The output lever of a 350 N m actuator, swinging ±45° from upright; 300 a year.

- Shaft end: 39.98 across, 36 long, with a key 12 wide whose top is 23 from the axis, on the upper side.
- Push rod joint: 100 mm above the axis; ball 12 wide with an 8 mm bore and a 2.95 mm spacer on each side, eye 24 across. Behind the eye the link is up to 16 across, as far as 44 from the joint. The link swings ±57° from square to the lever.
- Stops: two soft round buffers, 50 across, centred 79 from the axis at ±79.35° from upright. They must be met at 48°.
- Fixed steel collars leave 39 mm for the lever's width between the stops' ends.
- Sensor: 8 mm face, 53.2 below the axis, range 2 mm; must see steel over ±46°.
- Locking screw: M6, 82 above the axis, at mid-travel.
- Loads: 4,950 N at the joint; an estimated 19 kN from a stop.
- No play on the shaft.

Play would be felt at every reversal, so the hub is slit and clamped by two M8 screws. They hold an estimated 700 N m, twice the peak. The broached keyway takes what is left of a blow on a stop.

The lever is milled from 36 mm thick 42CrMo4. Its bore and pin hole are cut in one setting, and the hub is slit last. The arm's flanks lie 22 mm from the axis, which brings them onto the stops at 48°. They taper to a 13 mm tip radius.

An 18 mm fork leaves two 9 mm cheeks. Under the peak torque's 3.5 kN across the arm, the fork's root sees 3,500 × 31 / 3,015 = 36 MPa in bending.

Below the hub, a cam of 52 mm radius passes the sensor at 1.2 mm. Its flanks are radial, so the signal changes sharply past 46°. The locking hole is 6.1 mm, a close fit for the screw.

The model, in OpenSCAD:

```openscad
// Lever. Built about the shaft's axis, z, with x upward; z counts from the middle of the motor, so the lever lies from 110 to 146.

$fn = 192;
eps = 0.01;

CLEAR_8 = 9;
EDGE = 0.5;  // lead-in chamfers and broken edges
SEAT_R = 20;
LEVER_IN = 110;
LEVER_OUT = 146;
LEVER_MID = (LEVER_IN + LEVER_OUT) / 2;
KEY_W = 12;
KEYWAY_TOP = 23.3;
CAM_ANGLE = 46;
LEVER_L = 100;
LEVER_HUB_R = 36;
LEVER_TIP_R = 13;
ARM_ROOT_W = 44;
ARM_FILLET = 11;
CAM_R = 52;
ARM_TAPER = asin((ARM_ROOT_W / 2 - LEVER_TIP_R) / LEVER_L);
FORK_W = 18;
FORK_ROOT = 60;
SLIT_W = 2;
CLAMP_R = 28;
CLAMP_PITCH = 18;
CLAMP_SEAT = 16;
CLAMP_SINK_D = 14;
RIG_R = 82;
RIG_HOLE = 6.1;
PIN_D = 8;

CLAMP_LEVELS = [LEVER_MID - CLAMP_PITCH / 2, LEVER_MID + CLAMP_PITCH / 2];

function polar(r, angle) = [r * cos(angle), r * sin(angle)];

// Hole along z, right through the lever.
module hole(x, d) {
    translate([x, 0, LEVER_IN - eps])
        cylinder(d = d, h = LEVER_OUT - LEVER_IN + 2 * eps);
}

// Hole along y, between two distances from the slit's middle.
module clamp_hole(d, start, end) {
    for (z = CLAMP_LEVELS)
        translate([-CLAMP_R, start, z])
            rotate([-90, 0, 0])
                cylinder(d = d, h = end - start);
}

// Hub, tapered arm and, below, the cam that the overtravel switch sees over the whole stroke; its radial flanks drop away at once.
module lever_outline() {
    root = polar(ARM_ROOT_W / 2, 90 - ARM_TAPER);
    tip = [LEVER_L, 0] + polar(LEVER_TIP_R, 90 - ARM_TAPER);

    offset(r = -ARM_FILLET) offset(delta = ARM_FILLET) {
        intersection() {
            circle(CAM_R);
            polygon([[0, 0], polar(2 * CAM_R, 180 - CAM_ANGLE), polar(2 * CAM_R, 180 + CAM_ANGLE)]);
        }
        circle(LEVER_HUB_R);
        polygon([[root.x, -root.y], [tip.x, -tip.y], tip, root]);
    }
    translate([LEVER_L, 0])
        circle(LEVER_TIP_R);
}

module lever() {
    difference() {
        translate([0, 0, LEVER_IN])
            linear_extrude(LEVER_OUT - LEVER_IN)
                lever_outline();

        // Seat on the shaft, with its lead-in
        hole(0, 2 * SEAT_R);
        translate([0, 0, LEVER_IN - eps])
            cylinder(r1 = SEAT_R + EDGE + eps, r2 = 0, h = SEAT_R + EDGE + eps);

        hole(LEVER_L, PIN_D);
        hole(RIG_R, RIG_HOLE);

        // Keyway and clamping slit
        translate([0, -KEY_W / 2, LEVER_IN - eps])
            cube([KEYWAY_TOP, KEY_W, LEVER_OUT - LEVER_IN + 2 * eps]);
        translate([-CAM_R - eps, -SLIT_W / 2, LEVER_IN - eps])
            cube([CAM_R + eps, SLIT_W, LEVER_OUT - LEVER_IN + 2 * eps]);

        // Fork
        translate([0, 0, LEVER_MID])
            rotate([90, 0, 0])
                linear_extrude(2 * LEVER_HUB_R, center = true)
                    hull()
                        for (x = [FORK_ROOT + FORK_W / 2, FORK_ROOT + LEVER_L - FORK_W / 2])
                            translate([x, 0])
                                circle(d = FORK_W);

        // Clamp screws: head, clearance and thread
        clamp_hole(CLAMP_SINK_D, -CAM_R, -CLAMP_SEAT);
        clamp_hole(CLEAR_8, -CLAMP_SEAT - eps, 0);
        clamp_hole(8, -eps, CAM_R);
    }
}

lever();
```
